- Gives the oil tank of a hand-pumped jack a threaded filling hole, which also sets the oil level.
- Tank: upright steel tube, 82 mm outside, 3.5 mm wall. Its wall can be cut to suit the boss.
- Plug: M10 × 1, reaching 8 mm into the boss; its copper washer is 14 mm across and needs a flat, square seat.
- Inside the tank, a round cap body of 34 mm radius stands on the same axis and must not be touched.
- The joint holds oil at tank pressure only, but must stay tight when the jack is knocked about in a van.
- 1,500 a year.

A 3.5 mm curved wall offers neither enough thread for the plug nor a flat seat for its washer, so a separate boss has to supply both. It is a ring turned from S355, which welds to the tank without trouble.

The outside is 19.9 mm. After a 1 mm chamfer the face is still 17.9 mm across, enough for the 14 mm washer. The length is 8 mm, all of it threaded M10 × 1, which matches the plug's reach.

Set with its face 43.5 mm from the tank's axis, it stands 2.5 mm proud of the wall, which leaves a corner all round for the weld. Its inner end is then at 35.5 mm, 1.5 mm clear of the cap body. The thread is cut after welding, because the heat would pull a finished one out of shape. The boss is painted with the tank.

CAD program (FreeCAD, mm):

```python
"""Filler boss."""

import FreeCAD as App
import Part
from FreeCAD import Vector

FILLER_D = 20
FILLER_L = 8

boss = Part.makeCylinder((FILLER_D - 0.1) / 2, FILLER_L, Vector(0, 0, -FILLER_L))
top_edges = [e for e in boss.Edges if e.CenterOfMass.z > -1]
boss = boss.makeChamfer(1, top_edges)
hole = Part.makeCylinder(10 / 2, FILLER_L + 2, Vector(0, 0, -FILLER_L - 1))  # M10 x 1
boss = boss.cut(hole)

result = boss
Part.show(result)
```
